In a motor-driven burette, a steel crosspiece slides up and down two upright rods. Design the plain bearing that guides it. Each rod has two, one entering the crosspiece from either face.

- Rods: stainless steel, ground to 7.96 mm.
- Crosspiece: 12 mm thick, with 12.00 mm holes. The two bearings share each hole.
- End stops: at either end of the 50 mm travel, a fixed plate lies square to the rod, 6.5 mm from the crosspiece's face. The bearing must meet it there and act as the hard stop, with up to 90 N on each.
- Screw and piston are 19 mm out of line. At 100 N this tips the crosspiece with 1.9 N m, or 0.95 N m for each rod.
- Speed is below 1 mm/s, at 5 to 40 °C.
- Four go into each of 1,500 burettes a year: 6,000 pieces.

The tipping couple decides the shape. With bearings only inside the 12 mm crosspiece, 0.95 N m would press on their edges with 0.95 / 0.012 = 79 N. A flange 6.5 mm thick on each bush carries the bore outward and makes the guided length 25 mm, which brings this down to 38 N.

The same flange is the hard stop. It fills the 6.5 mm between crosspiece and end plate, and its 15 mm diameter gives the plate a broad ring to land on.

I turn the bush from phosphor bronze, which runs on stainless steel without seizing. Flange, spigot and bore are finished in one set-up, so they are true to each other.

The spigot is 12.04 mm for a press fit and 5.5 mm long, so two of them leave 1 mm between their ends in the hole. A tapered end starts it straight. Pressing closes the bore inside the spigot, so it is reamed to 8.03 mm and should end near 8.00 mm there, with 0.04 mm of play on the rod.

The part in OpenSCAD (millimetres):

```openscad
// Bush.

$fn = 96;

MOTOR_Z = 49;
PLATE = 4;
CROSS_Z = 59.5;

// the bore closes to 8 in the press; the flange is the stroke's hard stop
BUSH_HOLE = 12;
BUSH_BORE = 8.03;
BUSH_FLANGE = CROSS_Z - MOTOR_Z - PLATE;
BUSH_LENGTH = 12;

profile = [
    [7.5, 0],
    [7.5, BUSH_FLANGE],
    [BUSH_HOLE / 2 + 0.02, BUSH_FLANGE],
    [BUSH_HOLE / 2 + 0.02, 11.3],
    [5.8, BUSH_LENGTH],
    [BUSH_BORE / 2, BUSH_LENGTH],
    [BUSH_BORE / 2, 0]
];

rotate_extrude()
    polygon(profile);
```
